- Holds a rotary encoder behind the knob of a tabletop robot, in line with the knob's bearing.
- Datum: encoder axis, on the encoder's mounting face; z toward the knob.
- Encoder: body 14.4 × 12 mm behind z 0, threaded bush M7 × 0.75, 7 long, with a 2 mm nut; locating lug 1.8 mm across, 1.2 high, at x 6.2.
- Two posts, 7 mm across, at x ±21.5 end at z 1.5. Each takes a 2.2 mm tapping screw from behind.
- A key switch 15.6 mm square is centred 15 mm below the axis.
- The pushed knob comes to z 5.5; a relief in it, 8 mm across and 2 mm deep, passes over the encoder's bush.
- Push passed on by the encoder: 0.9 N, acting 15 mm below the axis. Turning: 15 N mm.
- Posts are printed, so the axis needs adjusting by a few tenths.
- Dry, hidden; 10 a year.

Everything it holds lies in one plane, so a flat strip does the job: 1.5 mm steel, laser-cut, tumbled and zinc-plated. No bend means one angle error fewer between encoder and knob.

The strip is 52 × 14 mm. Its lower edge, 7 mm below the axis, stays above the key switch, which begins at 7.2. A 7.2 mm hole passes the bush, and a 2.1 mm hole takes the lug, which stops the encoder from turning with the knob.

The screw holes are 2.8 mm for 2.2 mm screws. That gives 0.3 mm of shift each way, so the encoder is lined up with the knob first and tightened afterwards.

Bending is small. At the central hole 6.8 mm of width is left, and 0.9 N × 43 / 4 mm gives about 4 MPa. The push acts 15 mm off the axis, and that twist adds about 1 MPa.

CAD program (CadQuery, mm):

```python
"""Encoder bracket."""

import cadquery as cq

ENCODER_BUSH_D = 7
ENCODER_LUG_X = 6.2
POST_X, BRACKET_W, BRACKET_HOLE, SHEET_T = 21.5, 14, 2.8, 1.5

result = (
    cq.Workplane("XY")
    .box(2 * POST_X + 9, BRACKET_W, SHEET_T, centered=(True, True, False))
    .edges("|Z")
    .fillet(3)
    .cut(cq.Workplane("XY").circle(ENCODER_BUSH_D / 2 + 0.1).extrude(SHEET_T))
    .cut(cq.Workplane("XY").center(ENCODER_LUG_X, 0).circle(1.05).extrude(SHEET_T))
    .cut(
        cq.Workplane("XY")
        .pushPoints([(-POST_X, 0), (POST_X, 0)])
        .circle(BRACKET_HOLE / 2)  # wide, so that the encoder lines up with the knob's bearing
        .extrude(SHEET_T)
    )
)
```
